Each rod end of a fast picking robot is an open half cup, held on a steel ball by a spring. This lining is the wearing surface between them.

The datum is the ball's centre; the cup's axis points out of its mouth.
- Ball: 22 mm, hardened and ground, on a 9 mm neck with a 2.5 mm fillet at the ball.
- Seat in the cup: 27 mm bore, open 3 mm in front of the centre. Behind, it ends in a round bottom of 13.5 mm radius, centred 3 mm behind the ball's centre. A 4 mm hole passes through the back.
- The neck swings 50° from the cup's axis.
- Rod force: up to 1,200 N, across the cup's axis. The spring presses with about 407 N along the neck, which leaves 262 N along the cup's axis at 50° of swing.
- No grease, as goods pass below.
- It must stay in when the cup is taken off the ball, and be replaceable on site.
- 1,440 a year.

The rod pulls across the mouth, so a plain hemisphere would let the ball ride out over its edge. I carry the bore on as a straight band, 2.7 mm past the ball's middle, with a 0.3 mm lead-in. A millimetre more would touch the neck within its 50° of swing; as it is, the band meets the neck's fillet at about 51°.

Running dry against steel calls for a bearing grade of acetal. The mean pressure is about 1,200 / 235 = 5 MPa; I expect some 20 MPa at the worst spot, still to be tested.

The outside is 0.05 mm over its seat, so the liner presses in and stays. The bore has 0.08 mm of play, of which the press takes up part. A 12 mm relief at the bottom keeps the ball off the pole, and 5 mm of solid back remains for a pin to push against.

Turning seat and bore in one chucking keeps them true to each other.

The part in CadQuery (millimetres):

```python
"""Liner. Its band runs straight on past the ball's middle, as far as the neck's swing allows. A rod's 1,200 N press it with about 20 MPa,
and their friction, at 0.2, stays under what the spring seats it with at full swing. A pin through the cup's back pushes it out."""

import cadquery as cq

BALL_D = 22
HEAD_FACE = 3
SEAT_D, SEAT_DEPTH = 27, 3
LINER_PRESS, LINER_PLAY, LINER_RELIEF = 0.05, 0.08, (12, 11.5)  # about 100 N in or out; the press closes the play to 0.03
LINER_LEAD = 0.3


def cup(diameter):
    """A round bottom behind a band: the liner's outside. z looks out of the cup."""
    r, pole = diameter / 2, -SEAT_DEPTH - SEAT_D / 2
    return (
        cq.Workplane("XZ")
        .moveTo(0, pole)
        .lineTo(0, HEAD_FACE)
        .lineTo(r, HEAD_FACE)
        .lineTo(r, pole + r)
        .tangentArcPoint((0, pole), relative=False)
        .close()
        .revolve(360, (0, 0, 0), (0, 1, 0))
    )


bore = (BALL_D + LINER_PLAY) / 2
cavity = (
    cq.Workplane("XZ")
    .moveTo(0, HEAD_FACE)
    .lineTo(bore + LINER_LEAD, HEAD_FACE)
    .lineTo(bore, HEAD_FACE - LINER_LEAD)
    .lineTo(bore, 0)
    .tangentArcPoint((0, -bore), relative=False)
    .close()
    .revolve(360, (0, 0, 0), (0, 1, 0))
)
relief = cq.Workplane("XY").circle(LINER_RELIEF[0] / 2).extrude(-LINER_RELIEF[1])

result = cup(SEAT_D + LINER_PRESS).cut(cavity).cut(relief)
```
